- Drives the input of a robot's wrist reducer from a motor 84 mm away, at the same speed.
- Belt: HTD 3M, 6 mm wide, 240 mm long. The motor's pulley has 24 teeth and a flange on each side of the belt.
- Reducer input: a flat face with a 5 mm pilot, 3 mm long, and three M2.5 threads, 5 mm deep, on a 12 mm circle.
- Torque: the joint peaks at 8.3 N m behind a 50:1 reducer, so 0.17 N m here.
- Speed: up to 5,000 rpm, reversing constantly.
- The belt is slipped on from the open side once both pulleys are in place, so nothing may stand out beyond that face.
- 800 a year.

Equal speed means 24 teeth here too, which gives a pitch diameter of 24 x 3 / π = 22.9 mm. The belt's pull is then 0.17 / 0.0115 = 15 N, light work for 6061 aluminium. 

The motor's pulley already guides the belt on both sides, so this one has no flanges and the belt slips straight on. It is 7 mm wide for a 6 mm belt.

The 3 mm pilot is too short for a hub with set screws, so three M2.5 screws clamp the pulley to the input's face while the 5 mm bore centres it on the pilot. Their heads sink into 5 mm counterbores, 3 mm deep. These leave 4 mm of metal to clamp and about 1.3 mm beneath the tooth grooves.

Grooves, bore and holes are milled in one set-up, so the teeth run true to the bore. The stock that held the piece is then faced off.

The part in build123d (millimetres):

```python
"""J5 pulley."""

import math
from collections import namedtuple
from build123d import *

CLEAR = {2.5: 2.9, 3: 3.4, 4: 4.5, 5: 5.5, 8: 9}


def ring(pcd, count, start=0, centre=(0, 0)):
    turns = [math.radians(start + 360 * k / count) for k in range(count)]
    return tuple((centre[0] + pcd / 2 * math.cos(a), centre[1] + pcd / 2 * math.sin(a)) for a in turns)


INPUT_5_PILOT = 5
INPUT_5_HOLES = ring(12, 3)
BELT_PITCH = 3
BELT_LAND = 0.38
GROOVE_W, GROOVE_DEPTH, TOOTH_TIP = 2, 1.3, 0.3
Belt = namedtuple("Belt", "driven motor teeth centres width")
BELT_5 = Belt(24, 24, 80, 84, 6)
CENTRE = ((0, 0),)
CUT = Mode.SUBTRACT


def prism(face, z0, z1, taper=0, plane=Plane.XY, mode=Mode.ADD):
    face = face if face.normal_at().Z * (z1 - z0) > 0 else -face
    extrude(plane.offset(z0) * face, amount=abs(z1 - z0), taper=taper, mode=mode)


def boss(d, z0, z1, at=CENTRE, plane=Plane.XY, mode=Mode.ADD):
    with Locations([plane.location * Pos(x, y, (z0 + z1) / 2) for x, y in at]):
        Cylinder(d / 2, abs(z1 - z0), mode=mode)


def bore(d, z0, z1, at=CENTRE, plane=Plane.XY):
    boss(d, z0, z1, at, plane, CUT)


def pitch_r(teeth):
    return teeth * BELT_PITCH / (2 * math.pi)


def toothed(teeth, z0, z1):
    r = pitch_r(teeth) - BELT_LAND
    with BuildSketch() as wheel:
        Circle(r)
        with PolarLocations(r - GROOVE_DEPTH + GROOVE_W / 2, teeth):
            Circle(GROOVE_W / 2, mode=CUT)
        fillet(vertices(), TOOTH_TIP)
    prism(wheel.face(), z0, z1)


face = BELT_5.width + 1
with BuildPart() as pulley:
    toothed(BELT_5.driven, 0, face)
    bore(INPUT_5_PILOT, 0, face)
    bore(CLEAR[2.5], 0, face, INPUT_5_HOLES)
    bore(5, face - 3, face, INPUT_5_HOLES)

result = pulley.part
```
